Background: a mower's driven wheel is held by a central screw. A cap hides it, and a dealer must be able to take the cap off with a screwdriver and refit it.

Lengths z run outward along the axle.
- Hub rim: PA6, ends at z = 24. Its bore has a radius of 47.2 mm down to z = 16.8, then opens at 45° to 48 mm at z = 16. The hub's web closes it at z = 13.75.
- Tyre: surrounds the cap with a radius of 48.5 mm, from z = 24 to 27.
- Wheel screw: its head reaches z = 24.8, within 5 mm radius.
- Nothing may stand beyond z = 35.
- The cap carries no load but grass, hedges and knocks. It faces the sun.
- 24,000 a year.

Removal without damage shapes this part. Four tabs, 8 mm wide and 1.1 thick, reach into the rim and hook 0.7 mm behind its bead. Going in, each bends by that much over 8 mm: a strain of 1.5 x 1.1 x 0.7 / 8² = 1.8%, which ASA takes now and then. The tabs' backs are 45° ramps, so a pull bends them inward again. A 6 mm notch in the edge, midway between two tabs, has a recess behind it for the screwdriver's tip.

In the wet a hub of PA6 would lose the cap. PA6 grows by about 0.25% for each 1% of water and can take up 9%. At 6% the rim's bore is already 47.2 x 1.5% = 0.7 mm wider in radius, the whole depth of the hooks. PA612 takes up only about 3%, but its bore still widens by 0.35 mm. The cap, which has 0.1 mm of play when dry, could then shift by 0.45 mm, and the hooks on the far side, with 0.35 mm left, would come free. So the hub's designer is asked to change the hub from PA6 to PBT, with a primer under the tyre that suits it. That change isn't made yet, and the cap must not be made before it: on the present hub of PA6 it can fall off in the wet. PBT takes up about 0.5%: at the same rate its bore widens by 47.2 x 0.125% = 0.06 mm. The hooks are drawn for that hub: they keep 0.64 mm, and still 0.48 mm on the far side when the cap has shifted by its 0.16 mm of play.

The disc is 48.2 mm in radius, 0.3 clear of the tyre. Its middle is raised to z = 29.9 and hollow behind, which leaves 2.7 mm over the screw head and keeps the wall near 2.4 mm.

ASA from a polished injection mould stays glossy in the sun. Slides form the hooks.

CAD program (CadQuery, mm):

```python
"""Rear cap."""

import math
import cadquery as cq

RIB_DRAFT = math.tan(math.radians(0.6))

RIM_R = 51.5
WHEEL_CAP_R = 48.2
SNAP_AT, SNAP_BEAD, SNAP_W, SNAP_NOSE = 8, 0.8, 8, 1.8  # the wheel caps' bead, deep enough for a hub of PBT, which hardly swells in the wet, but not for one of PA6 or PA612
PRY_W, PRY_DEEP, PRY_REACH, PRY_H = 6, 1.5, 4.5, 1  # a screwdriver's way under each wheel cap


def slab(x0, x1, y0, y1, z0, z1):
    return cq.Workplane("XY").box(x1 - x0, y1 - y0, z1 - z0, centered=False).translate((x0, y0, z0))


def rib(x0, x1, y0, y1, root, tip):
    """A drafted rib, of these sizes at its tip."""
    grow = 2 * abs(tip - root) * RIB_DRAFT
    return (
        cq.Workplane("XY", origin=((x0 + x1) / 2, (y0 + y1) / 2, tip))
        .rect(x1 - x0, y1 - y0)
        .workplane(offset=root - tip)
        .rect(x1 - x0 + grow, y1 - y0 + grow)
        .loft(ruled=True)
    )


def cap_tabs(r, rim_end, root):
    """Four springy tabs behind a wheel cap. Their backs are ramps of 45 degrees, so the cap can be prised off."""
    hook, face = rim_end - SNAP_AT + 0.05, r - SNAP_BEAD - 0.15
    collar = (
        cq.Workplane("XZ")
        .polyline([
            (face - 0.95, hook - SNAP_NOSE),
            (face - 0.05, hook - SNAP_NOSE),
            (r - 0.1, hook - 0.4),
            (r - 0.1, hook),
            (face, hook + SNAP_BEAD + 0.05),
            (face, root),
            (face - 1.1, root),
        ])
        .close()
        .revolve(360, (0, 0, 0), (0, 1, 0))
    )
    tab = rib(r / 2, r + 2, -SNAP_W / 2, SNAP_W / 2, root + 1, hook - 3)
    return [collar.intersect(tab.rotate((0, 0, 0), (0, 0, 1), 90 * k)) for k in range(4)]


def pry_notch(r, back):
    """A notch in a cap's edge between two tabs, and behind it a recess for the screwdriver's tip."""
    half = PRY_W / 2
    return [
        slab(r - deep, r + 1, -half, half, back - 1, back + high).rotate((0, 0, 0), (0, 0, 1), -45)
        for deep, high in ((PRY_DEEP, 4), (PRY_REACH, PRY_H))
    ]


REAR_RIM = (-11, 12, 24)

z = REAR_RIM[2] + 0.1
edge, step, crown = (WHEEL_CAP_R - 0.1, z + 2.2), (25, z + 3.4), (23, z + 5.8)
profile = (
    cq.Sketch()
    .polygon([
        (0, z + 3.4),
        (21.5, z + 3.4),
        (23.5, z + 1),
        (WHEEL_CAP_R - 2.9, z),
        (WHEEL_CAP_R, z),
        edge,
        step,
        crown,
        (0, z + 5.8),
        (0, z + 3.4),
    ])
    .vertices(cq.selectors.NearestToPointSelector((*edge, 0)))
    .fillet(1)
    .reset()
    .vertices(cq.selectors.NearestToPointSelector((*step, 0)))
    .fillet(1.5)
    .reset()
    .vertices(cq.selectors.NearestToPointSelector((*crown, 0)))
    .fillet(2)
    .reset()
)

cap = cq.Workplane("XZ").placeSketch(profile).revolve(360, (0, 0, 0), (0, 1, 0))
for tab in cap_tabs(RIM_R - 3.5, REAR_RIM[2], z + 1):
    cap = cap.union(tab)
for notch in pry_notch(WHEEL_CAP_R, z):
    cap = cap.cut(notch)

result = cap
```
